- Inside a square hoist mast, two of these carry the pin from which mast, gripper and ring hang.
- Datum: the pin's axis, midway between the two cheeks.
- The pin is 69.94 mm in diameter and level. It passes through a rocking beam 150 mm thick, which must turn freely between the two cheeks.
- The mast's side walls have their inner faces 376 mm apart, square to the cheeks. Each wall has a window for the beam, 152 mm wide and 190 mm high, centred on the pin.
- Load: 65 kN on each cheek, vertical.
- The pin must slide through both cheeks by hand after welding.
- Four a year.

Each cheek is a short beam between the mast's walls, loaded at its middle. I make it 376 mm long, to fit between them, 150 mm high and 25 mm thick, in S355.

The weakest section is at the pin hole, where 40 mm remains above and below. Taken as simply supported, it bends with 65,000 × 376 / 4 = 6.1 million N mm. Over 84,000 mm³ that is 73 N/mm². The pin presses on the hole with 65,000 / (70 × 25) = 37 N/mm².

The outline is laser-cut and welded to the walls beside the windows, which puts the cheeks 152 mm apart and leaves 1 mm each side of the beam. The 70 mm hole is bored to size only after welding, through both cheeks in one line. Weld shrinkage would otherwise stop a pin that has 0.06 mm of play.

CAD program (CadQuery, mm):

```python
"""Pivot cheek. The origin is on the pin's axis, in the face toward the beam, 76 mm from the brief's datum; y is up and z points away from the beam."""

import cadquery as cq

MAST_W = 400
MAST_T = 12
LOAD_PIN_D = 70
PIVOT_CHEEK_H = 150
PIVOT_CHEEK_T = 25

result = (
    cq.Workplane("XY")
    .rect(MAST_W - 2 * MAST_T, PIVOT_CHEEK_H)
    .circle(LOAD_PIN_D / 2)
    .extrude(PIVOT_CHEEK_T)
)
```
